- Seals a flat lid at the back of a welding robot's elbow, and also the place where a hose sleeve comes out through that lid.
- Measure from the point where the sleeve's axis crosses the elbow's pad: x up the pad, y across.
- Pad and lid: 160 by 86 mm, 34 mm corners, centre at x = −32.
- The pad's opening takes the sleeve and, below it, a motor that goes in from the back. It runs on from the sleeve down to x = −97, 46 mm wide at the sleeve and 56 mm further down.
- Screws at (28, ±30), (−28, ±35.5) and (−84, ±35.5), each inside a steel ring of 8 mm that holds the lid 1 mm off the pad.
- The sleeve is smooth plastic, 55.95 mm outside, with its axis 30° off the pad's normal. It doesn't turn, but is pulled out when worn.
- The lid clears the sleeve by 0.4 mm and can't seal it.
- Dust and splashes, IP54; 400 a year.

One sheet can do both sealing jobs if its hole is smaller than the sleeve. Closed-cell foam, 1.5 mm thick, is squeezed by a third between lid and pad, and its inner edge presses on the sleeve.

Because the sleeve leans 30°, the hole is an ellipse of 55.1 by 64.6 mm. Across the pad that is 0.4 mm tight on each side. Along the pad the foam's upper edge bites at one end and its lower edge at the other. The foam gives way when the sleeve is drawn out.

Below the sleeve the pad is open, so nothing squeezes the foam there or holds it up. Its upper edge bites by only 0.3 mm at that end, and a loose sheet would leave the sleeve if it sagged by 0.5 mm. So the foam is ordered with adhesive on its upper face, and the sheet is stuck to the lid and comes off with it.

The lid is 3 mm thick and its hole is cut square, so at that end it stops 2.5 mm short of the foam's edge. With foam of 150 kg/m³ and a stiffness of 0.2 MPa, the weight of this free lip bends it by 3 × 150 × 9.81 × 0.0025⁴ / (2 × 200 000 × 0.0015²) = 0.0000002 m, which is nothing. A sleeve pushed in through the lid could still drag the lip inward, off its bite. The lid therefore goes on after the sleeve, also when a worn one is replaced: that drags the lip outward, where it bites deeper.

The six holes are 8 mm, for the steel rings. Near the lower corners they leave just under 3 mm of foam to the outside, the narrowest place. The sheet has no other opening. A steel-rule die cuts it in one stroke, and foam this thin needs no slanted edge.

The part in build123d (millimetres):

```python
"""Rear gasket."""

import math
from build123d import *

GASKET = 1.5
GASKET_GAP = 1
GASKET_STOP = {4: 8, 5: 10}  # steel rings in the gaskets, by screw size
REAR_LID = (160, 86, 34)
REAR_LID_DOWN = 32
REAR_LID_LEAN = 30
REAR_LID_SCREWS = [Pos(x, way * y, 0) for x, y in ((28, 30), (-28, 35.5), (-84, 35.5)) for way in (1, -1)]
SLEEVE = 56


def holes_at(places, d):
    with Locations(*[(p.position.X, p.position.Y) for p in places]):
        Circle(d / 2, mode=Mode.SUBTRACT)


low = (GASKET_GAP - GASKET) / 2
thick = GASKET  # the upper face is adhesive and sticks to the lid, for below the sleeve there is no pad
screws = GASKET_STOP[4]
play = -0.45

lean = math.radians(REAR_LID_LEAN)
with BuildPart() as sheet:
    with BuildSketch():
        with Locations((-REAR_LID_DOWN, 0)):
            RectangleRounded(*REAR_LID)
        holes_at(REAR_LID_SCREWS, screws)
        with Locations((-(low + thick / 2) * math.tan(lean), 0)):
            Ellipse(SLEEVE / 2 / math.cos(lean) + thick / 2 * math.tan(lean) + play, SLEEVE / 2 + play, mode=Mode.SUBTRACT)
    extrude(amount=thick)

result = sheet.part
```
